Behind a wet chamber, a bundle of one 8 mm hose, four 4 mm hoses and four thin cables, about 17 mm across, climbs the outside of a 1.5 mm wall of 304 stainless sheet. It needs something to be strapped to with ordinary cable ties at several heights between 1370 and 1820 mm above the floor. Two machine slides run up and down close behind the wall, with a gap of 63 mm between them, centred on the bundle; nothing may touch them. A cable grommet ends at 1353 mm, just below. The place is damp, and the chamber is passivated as a whole. One goes into each of 30 machines a year.

Ties need a bar that they can pass behind, so this is a low bridge: a strip 20 mm wide and 2.66 mm thick, folded four times. The bar stands 22.3 mm clear of the wall over a length of 400 mm, and a tie can go round it at any height.

Two feet turn outward and give flat faces for welding to the sheet. The strip is 304 like the wall, so it can be welded on and passivated with it. Overall it is 444 mm long, which fits the height given.

At 20 mm wide it leaves 21.5 mm to the slide on each side. The bundle, strapped to its outer face, is no wider than the strip. Laser cutting and a press brake suit 30 a year.

The model, in OpenSCAD:

```openscad
// Liner tie rail, drawn lying down: x runs up the wall from the rail's middle, 1595 above the floor, and z out from the wall's outer face.

$fn = 96;

MOUNT = 2.66;
TIE_RAIL_L = 400;
TIE_RAIL_W = 20;
TIE_RAIL_H = 25;

function unit(v) = v / norm(v);
function left(w) = [-w.y, w.x];

// Arc round one corner of the line, on the face that lies o to the left of it.
function bend(before, corner, after, t, r, o) =
    let (
        a = unit(corner - before),
        b = unit(after - corner),
        turn = atan2(cross(a, b), a * b),
        d = turn > 0 ? r + t : -r,
        centre = corner + (left(a) + left(b)) * d / (1 + a * b),
        start = atan2(a.y, a.x),
        steps = ceil($fn * abs(turn) / 360)
    )
    [for (i = [0 : steps])
        let (angle = start + turn * i / steps)
        centre + (o - d) * left([cos(angle), sin(angle)])];

// One face of the sheet, from end to end.
function face(line, t, r, o) =
    let (n = len(line))
    concat(
        [line[0] + o * left(unit(line[1] - line[0]))],
        [for (k = [1 : n - 2])
            each bend(line[k - 1], line[k], line[k + 1], t, r, o)],
        [line[n - 1] + o * left(unit(line[n - 1] - line[n - 2]))]
    );

// Sheet bent along a line, with its metal on the left of it; the inside radius is one thickness unless given.
module folded(line, t, z0, z1, r = undef) {
    inside = is_undef(r) ? t : r;
    near = face(line, t, inside, 0);
    far = face(line, t, inside, t);
    translate([0, 0, z0])
        linear_extrude(z1 - z0)
            polygon(concat(near, [for (i = [len(far) - 1 : -1 : 0]) far[i]]));
}

module tie_rail() {
    half = [
        [TIE_RAIL_L / 2, TIE_RAIL_H - MOUNT],
        [TIE_RAIL_L / 2, 0],
        [TIE_RAIL_L / 2 + 22, 0]
    ];
    other_half = [for (i = [len(half) - 1 : -1 : 0]) [-half[i][0], half[i][1]]];
    rotate([90, 0, 0])
        folded(concat(other_half, half), MOUNT, -TIE_RAIL_W / 2, TIE_RAIL_W / 2);
}

tie_rail();
```
